The tube arm of an X-ray stand rides along a beam on two rail carriages, and one plate joins the two. Positions are from the middle of the carriages, along and across the rail. The carriages sit 80 mm either side, each 72.8 mm long and 62 mm wide, with M6 threads at 16 mm along and 23 mm across from its own middle. The arm is a tapered sheet box with an opening of 240 x 218 mm where the plate goes; inside is a frame with M8 threads at 103 mm along and 92 mm across, and a window of 170 x 160 mm. The frame lies flat on the plate. Arm and tube weigh 45 kg and load the plate with 190 N m, in any direction as the stand swivels. Two 5 mm leads enter 23 mm along and 62 mm across, at the lower left as seen from the rail with the beam level. Make 120 a year.

Everything on this plate is moved and balanced, so I choose aluminium: 6061-T6, 10 mm thick, laser-cut, countersunk in a jig and powder-coated. The countersinks and the places where the carriages, the frame and the M8 heads bear are masked, since paint creeps under load and screws this short would soon lose their grip.

The worst bending comes across the rail. The 190 N m acts between frame screws 184 mm apart, about 1.03 kN a side, with a lever of 69 mm to the carriage screws. In the row of countersunk holes 184 mm of the plate's 238 mm length remain, which gives about 23 MPa.

The outline is 238 x 216 mm, which leaves 1 mm all round in the arm's opening. Eight M6 screws hold the carriages. They are countersunk on the arm's side, since the outermost ones lie under the frame, which must seat flat. Four 9 mm holes in the corners take M8 screws into the frame. These go in from the rail's side, where they stay within reach beside the carriages until the arm goes onto the rail. After that the beam covers them, so they are tightened for good on the bench.

A rounded window of 30 x 44 mm lets the two leads in, clear of the carriages.

The model, in CadQuery:

```python
"""Slide plate, from the middle of the carriages: x runs along the rail, y across it, and z = 0 is the arm's side.

In ARM_ROOT, ARM_TIP and arm_half, x runs square to the plate instead.
"""

import math
import cadquery as cq

CLEAR = {3: 3.4, 4: 4.5, 5: 5.5, 6: 6.6, 8: 9, 10: 11, 12: 13.5}
SUNK_HEAD = 2.24  # ISO 10642, times the thread
BEAM_FRONT = -320
RUNNER, RUNNER_HOLES, RUNNER_U = (72.8, 62, 27), [(u, w) for u in (-16, 16) for w in (-23, 23)], 80
DOG_U = -845
ARM_U, ARM_ROOT, ARM_TIP, ARM_T = -822, (-330, 128, 117), (-698, 63, 51), 3  # x, half length, half height
SLIDE_T = 10
ARM_SCREW = (103, 92)
SLIDE_X = BEAM_FRONT - RUNNER[2] - SLIDE_T

ARM_L = ARM_ROOT[0] - ARM_TIP[0]
ARM_SLOPE = {k: math.atan2(ARM_ROOT[k] - ARM_TIP[k], ARM_L) for k in (1, 2)}
ARM_SPOTS = [(u * ARM_SCREW[0], w * ARM_SCREW[1]) for u in (-1, 1) for w in (-1, 1)]
RUNNER_SPOTS = [(u + s * RUNNER_U, w) for u, w in RUNNER_HOLES for s in (-1, 1)]
ARM_CABLE_W = -62


def arm_half(x, k, depth=0):
    """Half the arm's size at x, this deep under its skin."""
    return ARM_ROOT[k] - (ARM_ROOT[0] - x) * math.tan(ARM_SLOPE[k]) - depth / math.cos(ARM_SLOPE[k])


def rounded_plate(length, width, r):
    return cq.Workplane("XY").rect(length, width).extrude(SLIDE_T).edges("|Z").fillet(r)


u, w = (arm_half(SLIDE_X, k, ARM_T + 1) for k in (1, 2))
window = rounded_plate(30, 44, 12).translate((DOG_U - ARM_U, ARM_CABLE_W, 0))

plate = (
    rounded_plate(2 * u, 2 * w, 3)
    .cut(window)
    .faces("<Z")
    .workplane(origin=(0, 0, 0))
    .pushPoints(ARM_SPOTS)
    .hole(CLEAR[8])
    .faces("<Z")
    .workplane(origin=(0, 0, 0))
    .pushPoints(RUNNER_SPOTS)
    .cskHole(CLEAR[6], SUNK_HEAD * 6, 90)
)

result = plate
```
